Design the upper housing of a round floor robot; 500,000 a year. Datum: floor under the middle, front −y, left +x, mm.

- Chassis: screw tubes end at z 61, at (±82.5, −64), (±142.5, −20), (±124.5, 79). Their 1 deep seats take 6 mm bosses; 2.9 screws rise through them. Under your front skirt lies a flange of radius 150.5, top z 23.5.
- Bumper: covers the front and slides back 4. Its ends run outward from (±141, −2.5), 0.4 rearward per mm; leave a gap of 7.5 behind them. Its lip has a 146 inner radius, underside z 75.3. Continue its flank behind it: radius 162 at z 21, 161.3 at z 69.
- Trim disc: 280 across, underside z 77.5, 3 mm pins at (0, −115), (±90, 60). Moulded distances may stray ±0.7.
- Key: 17 × 34 at y −80, rocking on 2.4 trunnions at z 76.2 that reach x ±12.
- Drawer (the dust bin): a wedge in plan, its sides at x ±88 at y 51, each spreading 0.755 per mm rearward. It leaves rearward, top z 65.7; its catch hooks behind your edge at z 66.5.
- Fan air (19 mm outlet) leaves through the left flank.

People lift the loaded robot, 2.8 kg, by this part.

The shell takes knocks and the robot's weight, so I mould it in PC-ABS. Lifting puts 27.5 / 6 = 4.6 N on each screw.

The rear wall and deck are 2.5 thick. In front the skirt steps in behind the bumper, and a ledge at z 74.8 carries the bumper's lip with about 0.5 of play. Six bosses, 6 across at their tips, reach down to z 60 into the chassis seats, with pilot holes 12.5 deep.

The front disc hole is 3.1 round and places the disc beside the key. One rear hole is a 3.1 × 4.5 slot toward it, which stops rotation; the other is 4.5 round. Shrinkage can't make the pins bind.

The key's trunnions drop into slots that are open at the top. The lowest ribs under the deck end at z 66.5, 0.8 above the drawer.

The exhaust has 105 holes of 2.4, together 475 mm² against 284 mm² at the fan's outlet. One slide forms them all; everything else draws vertically.

The part in CadQuery (millimetres):

```python
"""Upper shell."""

import math
import cadquery as cq

DRAFT, FINE_DRAFT = 0.7, 0.55
WALL = 2.5
PILOT = 2.3
BOSS = 6
SIDES = (1, -1)  # left, right
HEIGHT = 80
RADIUS = 162  # at the seam
LEAN = 0.015  # of the side wall
SHOULDER_Z, RIM = 69, (158.4, 77.6)  # the wall turns in to the rim's edge
SEAM = 21
FLANGE_TOP = 23.5
GAP_X = 141
GAP_Y = 5
GAP_SLANT = 0.4
DISC_R = 140
DECK = HEIGHT - WALL
CEILING = DECK - WALL
CROWN_R, CROWN, GROOVE, LEDGE = 152, 79, 75.5, 74.8
SKIRT_R = 150.5
GRILLE_ANGLE, GRILLE_Z, GRILLE_COLUMNS, GRILLE_ROWS, GRILLE_PITCH, GRILLE_HOLE = 26, 47, 10, 6, 6, 2.4
KEY_Y = -80
KEY_LENGTH = 34
KEY_WIDTH = 17
KEY_Z = 76.2
TUBES = [(s * x, y) for x, y in ((82.5, -64), (142.5, -20), (124.5, 79)) for s in SIDES]
TUBE_TOP = 61
DISC_PINS = [(0, -115), (-90, 60), (90, 60)]  # the first, by the key, places the disc; the second clocks it in a slot; the third stands free
DISC_HOLE = 3.1
DISC_FLOAT = 0.7

BAY_X, BAY_Y, BAY_SLANT, BAY_PLAY = 88, 51, 0.755, 0.4
BIN_FRONT = 34
BAND_Z = 66.5


def turned(profile):
    """A profile of (radius, z) or (radius, z, corner radius), turned about z."""
    outline = cq.Sketch().polygon([p[:2] for p in profile + profile[:1]])
    for x, z, r in [p for p in profile if len(p) > 2]:
        outline = outline.vertices(cq.selectors.NearestToPointSelector((x, z, 0))).fillet(r).reset()
    return cq.Workplane("XZ").placeSketch(outline).revolve(360, (0, 0, 0), (0, 1, 0))


def holes(body, d, spots, z0, z1, draft=0, lead=0.4):
    """Round holes from their mouths at z0 to z1, with a lead-in chamfer."""
    way, r = math.copysign(1, z1 - z0), d / 2
    end = r - abs(z1 - z0) * math.tan(math.radians(draft))
    hole = turned([(0, z0), (r + lead, z0), (r, z0 + way * lead), (end, z1), (0, z1)])
    for x, y in spots:
        body = body.cut(hole.translate((x, y, 0)), clean=False)
    return body


def side_r(z):
    return RADIUS - (z - SEAM) * LEAN


def aft(shift, z0, draft=0, far=200):
    """The space behind the bumper's gaps, from z0 up."""
    y = GAP_Y + shift
    y_far = y + (far - GAP_X) * GAP_SLANT
    return (
        cq.Workplane("XY", origin=(0, 0, z0))
        .polyline([(-far, y_far), (-GAP_X, y), (GAP_X, y), (far, y_far), (far, far), (-far, far)])
        .close()
        .extrude(HEIGHT - z0, taper=draft)
    )


def bay_x(y, grow=0):
    return BAY_X + (y - BAY_Y) * BAY_SLANT + grow * math.hypot(1, BAY_SLANT)


def bay(grow, front, rear=175):
    """The bin's wedge in plan."""
    return [(-bay_x(front, grow), front), (bay_x(front, grow), front), (bay_x(rear, grow), rear), (-bay_x(rear, grow), rear)]


step, skirt_top = DISC_R - 1.2, SKIRT_R - 1
rear = turned([
    (0, SEAM), (RADIUS, SEAM), (side_r(SHOULDER_Z), SHOULDER_Z, 20), (*RIM, 1.2), (CROWN_R, CROWN, 1.5),
    (146, GROOVE, 6), (step, GROOVE), (step - 0.2, DECK), (0, DECK),
])
front = turned([(0, SEAM), (SKIRT_R, SEAM), (skirt_top, LEDGE, 0.8), (step + 0.1, LEDGE), (step - 0.2, DECK), (0, DECK)])
rear_room = turned([
    (0, 0), (side_r(0) - WALL, 0), (side_r(SHOULDER_Z) - WALL, SHOULDER_Z, 15), (RIM[0] - 2, RIM[1] - 2.2, 1),
    (CROWN_R + 0.6, CROWN - 2.6, 1.5), (146.8, GROOVE - WALL, 6), (step - 2.3, GROOVE - WALL), (step - 2.5, CEILING), (0, CEILING),
])
front_room = turned([
    (0, 0), (SKIRT_R - 1.9, 0), (skirt_top - 2.2, LEDGE - 2.3), (step - 2.25, LEDGE - 2.3), (step - 2.5, CEILING), (0, CEILING),
])

shell = rear.intersect(aft(0, SEAM, DRAFT)).union(front.cut(aft(1.5, 0)))
shell = shell.cut(rear_room.intersect(aft(WALL, 0, FINE_DRAFT), clean=False), clean=False)
shell = shell.cut(front_room.cut(aft(6, 0), clean=False), clean=False)

# The skirt is short behind the bumper, clears the chassis flange, and is open for the bin.
shell = shell.cut(cq.Workplane("XY").center(0, -106).rect(400, 188).extrude(68, taper=DRAFT), clean=False)
shell = shell.cut(cq.Workplane("XY").circle(SKIRT_R + 0.6).extrude(FLANGE_TOP + 0.2), clean=False)
shell = shell.cut(
    cq.Workplane("XY").polyline(bay(BAY_PLAY + 0.7, 90)).close().extrude(BAND_Z, taper=FINE_DRAFT), clean=False
)

# The exhaust holes: two grids, the one between the other.
way = math.cos(math.radians(GRILLE_ANGLE)), math.sin(math.radians(GRILLE_ANGLE))
grille_plane = cq.Plane(origin=(152 * way[0], 152 * way[1], GRILLE_Z), xDir=(-way[1], way[0], 0), normal=(*way, 0))
for less in (0, 1):
    shell = shell.cut(
        cq.Workplane(grille_plane)
        .rarray(GRILLE_PITCH, GRILLE_PITCH, GRILLE_COLUMNS - less, GRILLE_ROWS - less)
        .circle(GRILLE_HOLE / 2)
        .extrude(170 - 152),
        clean=False,
    )

# ribs over the bin and under the deck
under_deck = cq.Workplane("XY", origin=(0, 0, CEILING + 1))
rib_front, rib_rear = BIN_FRONT + 4, 112
for x in (-70, -28, 28, 70):
    shell = shell.union(
        under_deck.center(x, (rib_front + rib_rear) / 2)
        .rect(1.6, rib_rear - rib_front)
        .extrude(BAND_Z - CEILING - 1, taper=DRAFT),
        clean=False,
    )
shell = shell.cut(
    cq.Workplane("YZ").polyline([(103, BAND_Z - 0.1), (113, BAND_Z - 0.1), (113, BAND_Z + 4)]).close().extrude(80, both=True),
    clean=False,
)  # their lead-in
for y in (BIN_FRONT + 8, 100):
    shell = shell.union(
        under_deck.center(0, y).rect(170, 1.6).extrude(BAND_Z + 3 - CEILING - 1, taper=DRAFT), clean=False
    )

# screw tubes, with cored holes for thread-forming screws
tube_r, tube_end = (BOSS + 0.35) / 2, TUBE_TOP - 1
tube = turned([(0, tube_end), (tube_r - (DECK - tube_end) * math.tan(math.radians(0.6)), tube_end), (tube_r, DECK), (0, DECK)])
for spots, roof in ((TUBES[:4], front), (TUBES[4:], rear)):
    for x, y in spots:
        shell = shell.union(
            tube.translate((x, y, 0)).intersect(roof.translate((0, 0, -1)), clean=False), clean=False
        )
shell = holes(shell, PILOT + 0.05, TUBES, tube_end, 72.5, FINE_DRAFT, 0.3)

# the key's opening and trunnion seats
for s in SIDES:
    shell = shell.union(
        under_deck.center(s * (KEY_WIDTH / 2 + 2.25), KEY_Y).rect(6.5, 6).extrude(-2.8), clean=False
    )
shell = shell.cut(
    cq.Workplane("XY", origin=(0, KEY_Y, 70)).slot2D(KEY_LENGTH + 1.2, KEY_WIDTH + 1.2, 90).extrude(HEIGHT - 70),
    clean=False,
)
shell = shell.cut(
    cq.Workplane("YZ")
    .center(KEY_Y, (KEY_Z + HEIGHT) / 2)
    .slot2D(HEIGHT - KEY_Z + 2.6, 2.6, 90)
    .extrude(KEY_WIDTH / 2 + 3.8, both=True),
    clean=False,
)

# the holes for the disc's pins
shell = holes(shell, DISC_HOLE, DISC_PINS[:1], DECK, CEILING - 1)
(x, y), centre = DISC_PINS[1], DISC_PINS[0]
angle = math.degrees(math.atan2(y - centre[1], x - centre[0]))
lead = 0.4
mouth = cq.Workplane("XY", origin=(x, y, DECK))
shell = shell.cut(
    mouth.slot2D(2 * DISC_FLOAT + DISC_HOLE, DISC_HOLE, angle).extrude(CEILING - 1 - DECK), clean=False
)
shell = shell.cut(
    mouth.slot2D(2 * DISC_FLOAT + DISC_HOLE + 2 * lead, DISC_HOLE + 2 * lead, angle).extrude(-lead, taper=45),
    clean=False,
)
shell = holes(shell, DISC_HOLE + 2 * DISC_FLOAT, DISC_PINS[2:], DECK, CEILING - 1)

result = shell
```
